This case keeps a robot's lithium cell away from pupils. Heights are from the robot's base, widths from the centre line, depths back from the lid.
- Lid: a flat plate 93 x 34 mm, from 6 mm up. 2 mm tapping screws come through it 39 mm either side, at 10 and 30.5 mm; slots of 3 x 11 mm are 43.2 mm either side, at 21.2 mm.
- Cell: 18.8 mm across, 69 mm long, pressed back by a 3 mm foam strip squeezed to 2.2 mm.
- Charger board: 54 x 20.6 x 1.6 mm, bare at both ends, lying above the cell. Its micro-USB socket, 7.5 x 2.5 mm, sits on top, 6.5 mm left of the board's middle as seen from the lid, and faces back on the centre line. The board gets warm and has a lamp.
- Wires, 1.2 mm thick: five rise from the cell to the board, 31.5 mm left of the centre line as seen from the lid; two carry 5 V out through the right end, 36.4 mm up.
- An M3 screw comes up through the base on the centre line, 6 mm back from the lid, and reaches 5 mm up.
- Presses on the robot push the lid back with 19 N, 21.2 mm up.
- Depth: 28 mm at most. A cell fault mustn't set it alight. 400 a year.

Bays, grooves and lugs in one piece, 400 times a year, suit filament printing, and the cell calls for flame-retardant ABS. It prints on its back with the mouth up. The lugs, tongues and foot are braced at 45°, so nothing needs support.

The box is 72.6 x 33.5 x 22.5 mm with 1.3 mm walls. The cell's bay is 19.2 mm high and 70 mm long, and the lower back edge is bevelled to follow the cell. Above a shelf, the board slides into two grooves that hold 1 mm of each end. Nine slots in the roof let heat out and show the lamp.

Tongues enter the lid's slots, and four lugs have 1.7 mm pilot holes, 6 mm deep, for its screws. A foot 10.5 mm long stands on the base and holds an M3 insert. The push on the lid tips the case over the foot's rear edge, so the screw pulls with 19 × 21.2 / 4.5 = 90 N, to be proved on a print.

CAD program (CadQuery, mm):

```python
"""Cell holder. The battery case, back at z = 0, y up from the base. The lid (the rear plate) shuts it at z = 22.5, and its foot (the stay) braces the lid.
REAR_BACK_Y, the lid's back, and STAY_Y, the foot's screw, are counted back from the robot's front."""

import cadquery as cq

SHEET = 3                                   # thickness of the lid and the robot's other MDF plates
SPACER_Z = 21.2
SPACER_L = 20
REAR_Z = 6
END_SLOT_X, END_SLOT_W, END_SLOT_H = 43.2, 3, 11    # take the battery case's tongues
PCB = 1.6
CELL_D = 18.8
CELL_BAY = 19.2
CELL_BAY_L = 70
PAD_SQUEEZED = 2.2
CASE_H, CASE_WALL, CASE_BACK, CASE_R, CASE_BEVEL = 33.5, 1.3, 1.5, 2, 5
CASE_SCREW_X, CASE_SCREW_Z, CASE_PILOT, LUG_W, LUG_T = 39, (10, 30.5), 1.7, 5.5, 6
TONGUE_PLAY, TONGUE_ROOT = 0.4, 1.5
STAY_W, STAY_L, STAY_Y, INSERT_D, INSERT_L = 9, 10.5, 32, 4, 4   # the case's stay on the base, with an M3 insert
VENTS, VENT_PITCH, VENT_W, VENT_L = 9, 4, 1.5, 12
CELL_LEAD_X, CELL_LEAD_SLOT = -31.5, (6, 15)
MODULE_L = 54
MODULE_W = 20.6
MODULE_X = 6.5
MODULE_Z = 30
GROOVE, GROOVE_PLAY = 1, 0.2
CHARGE_X = -6.5
CHARGE_HOLE = (8.6, 3.6)
WIRE, WIRE_RISE = 1.2, 4.8
LEFT, RIGHT = -1, 1                         # as seen from the front
SIDES = (LEFT, RIGHT)
REAR_BACK_Y = SHEET + SPACER_L + SHEET
CASE_W, CASE_D = CELL_BAY_L + 2 * CASE_WALL, PAD_SQUEEZED + CELL_D + CASE_BACK
ON_Z = (True, True, False)
CASE_SCREWS = [(s * CASE_SCREW_X, z) for s in SIDES for z in CASE_SCREW_Z]


def bracket(height, width, reach, thickness):
    """On the case's right end, at the rim; it is braced at 45 degrees toward the back."""
    root = CELL_BAY_L / 2 + CASE_WALL
    return (
        cq.Workplane("XZ", origin=(0, height, 0))
        .polyline([(root, CASE_D), (root, CASE_D - thickness - reach + root), (reach, CASE_D - thickness), (reach, CASE_D)])
        .close()
        .extrude(width / 2, both=True)
    )


floor, roof = REAR_Z + CASE_WALL, REAR_Z + CASE_H - CASE_WALL
shelf, board_top = floor + CELL_BAY + CASE_WALL, MODULE_Z + PCB
tongue_w, tongue_h = END_SLOT_W - TONGUE_PLAY, END_SLOT_H - TONGUE_PLAY
on_floor = (True, False, False)

part = (
    cq.Workplane(origin=(0, REAR_Z, 0))
    .box(CASE_W, CASE_H, CASE_D, centered=on_floor)
    .edges("|Z").fillet(CASE_R)
)
bevel = (                                                              # the lower back edge follows the cell
    cq.Workplane("YZ")
    .polyline([(REAR_Z, 0), (REAR_Z + CASE_BEVEL, 0), (REAR_Z, CASE_BEVEL)]).close()
    .extrude(CASE_W / 2, both=True)
)
part = part.cut(bevel)

cell_bay = (                                                           # the cell's bay, and the board's above it
    cq.Workplane(origin=(0, floor, CASE_BACK))
    .box(CELL_BAY_L, CELL_BAY, CASE_D, centered=on_floor)
    .edges("<Y and <Z").chamfer(CASE_BEVEL - 0.5)
)
board_bay = cq.Workplane(origin=(0, shelf, CASE_BACK)).box(CELL_BAY_L, roof - shelf, CASE_D, centered=on_floor)
part = part.cut(cell_bay).cut(board_bay)

rails = (                                                              # the board slides into two grooves
    cq.Workplane(origin=(MODULE_X, shelf, CASE_BACK))
    .pushPoints([(s * (MODULE_L + GROOVE) / 2, 0) for s in SIDES])
    .box(3 * GROOVE, board_top + GROOVE + GROOVE_PLAY - shelf, CASE_D - CASE_BACK, centered=on_floor)
)
board = (
    cq.Workplane(origin=(MODULE_X, MODULE_Z, CASE_BACK))
    .box(MODULE_L + 2 * GROOVE_PLAY, PCB + GROOVE_PLAY, CASE_D, centered=on_floor)
)
part = part.union(rails).cut(board)

cell_lead = (                                                          # the cell's lead
    cq.Workplane(origin=(CELL_LEAD_X, shelf - CASE_WALL, CASE_D - CELL_LEAD_SLOT[1]))
    .box(CELL_LEAD_SLOT[0], CASE_WALL, CELL_LEAD_SLOT[1], centered=on_floor)
)
wires = (                                                              # grips the 5 V wires
    cq.Workplane(origin=(CASE_W / 2, board_top + WIRE_RISE, CASE_D))
    .rect(2 * CASE_WALL, WIRE)
    .extrude(-(MODULE_W / 2 + 2 * WIRE))
)
charge = (                                                             # the charge socket
    cq.Workplane(origin=(MODULE_X + CHARGE_X, board_top + 1.25, 0))
    .box(*CHARGE_HOLE, CASE_BACK, centered=ON_Z)
)
vents = (                                                              # vents, which also show the charge lamp
    cq.Workplane(origin=(MODULE_X, roof, CASE_D / 2))
    .rarray(VENT_PITCH, 1, VENTS, 1)
    .box(VENT_W, CASE_WALL, VENT_L, centered=(True, False, True))
)
part = part.cut(cell_lead).cut(wires).cut(charge).cut(vents)

for height, width, reach, thickness in (*[(z, LUG_W, CASE_SCREW_X + LUG_W / 2, LUG_T) for z in CASE_SCREW_Z],
                                        (SPACER_Z, tongue_h, END_SLOT_X + tongue_w / 2, TONGUE_ROOT)):
    lug = bracket(height, width, reach, thickness)
    part = part.union(lug).union(lug.mirror("YZ"))

tongues = (
    cq.Workplane(origin=(0, SPACER_Z, CASE_D))
    .pushPoints([(s * END_SLOT_X, 0) for s in SIDES])
    .box(tongue_w, tongue_h, SHEET - 0.3, centered=ON_Z)
)
part = part.union(tongues).faces(">Z").edges().chamfer(0.4)

pilots = (
    cq.Workplane(origin=(0, 0, CASE_D))
    .pushPoints(CASE_SCREWS)
    .circle(CASE_PILOT / 2)
    .extrude(-LUG_T)
)
part = part.cut(pilots)

stay = (
    cq.Workplane("YZ")
    .polyline([(0, CASE_D), (0, CASE_D - STAY_L), (REAR_Z, CASE_D - STAY_L - REAR_Z), (REAR_Z, CASE_D)]).close()
    .extrude(STAY_W / 2, both=True)
)
stay_hole = (
    cq.Workplane("XZ", origin=(0, 0, REAR_BACK_Y + CASE_D - STAY_Y))
    .circle(INSERT_D / 2)
    .extrude(-(INSERT_L + 1.7))
)
result = part.union(stay).cut(stay_hole)
```
